When the robot's print unit is lifted out and put on a bench, its nozzles mustn't touch the bench. The unit then stands on the print head's rim and on two legs, which I'd like you to design.

Heights are from the floor with the unit in the robot. The legs hang from the underside of a 10 mm tray at 156, held by an M5 screw from above through a 5.5 mm hole. The head's rim is at 20, and the unit must stand level on it. As the unit is lowered in, each leg has to find a 20 mm hole in the chassis, between heights 39 and 44, out of the operator's sight.

The filled unit weighs 3.2 kg. It may be dragged across a bench with all its weight on one leg. Ink and cleaner will drip on them. 20 a year.

Level standing fixes the length: 156 less 20 is 136 mm. The diameter is my choice. At 10 mm the leg has 5 mm of room all round in the chassis hole, which a hand can hit without looking. The foot is also tapered over its last 2 mm, down to 6 mm, so it slides in if it lands on the edge.

Dragging is the worst load. 31 N with a friction of about 0.5 pulls sideways with 16 N, and over 136 mm that is 2.1 N m at the tray. Round the M5 thread the section still gives only 23 MPa, so aluminium 6061 will do, and it stands the drips.

It is turned from 10 mm bar, which needs only its ends worked. The top is faced square, because that face keeps the leg upright, and tapped M5, 12 mm deep.

The model, in OpenSCAD:

```openscad
// Cassette leg. z = 0 at its foot.

$fn = 96;
eps = 0.01;

thread_d = 5;
pitch = 0.8;
thread_depth = 12;
lead_in = 0.5;
tray_z = 156;
nozzle_z = 22;
foot_z = nozzle_z - 2;  // off the robot the cassette stands on the head's rim and two legs
leg_d = 10;
leg_tip = 2;

function drilled_depth(depth) = depth + 3 * pitch;

// A blind tapped hole, from z = 0 down.
module tapped(d, depth) {
    core = (d - pitch) / 2;
    floor_z = -drilled_depth(depth);
    rotate_extrude()
        polygon([
            [0, eps],
            [d / 2, eps],
            [d / 2, -depth],
            [core, -depth],
            [core, floor_z],
            [0, floor_z - core / tan(59)]
        ]);
}

module leg() {
    r = leg_d / 2;
    length = tray_z - foot_z;
    difference() {
        rotate_extrude()
            polygon([
                [0, 0],
                [r - leg_tip, 0],
                [r, leg_tip],
                [r, length - lead_in],
                [r - lead_in, length],
                [0, length]
            ]);
        translate([0, 0, length])
            tapped(thread_d, thread_depth);
    }
}

leg();
```
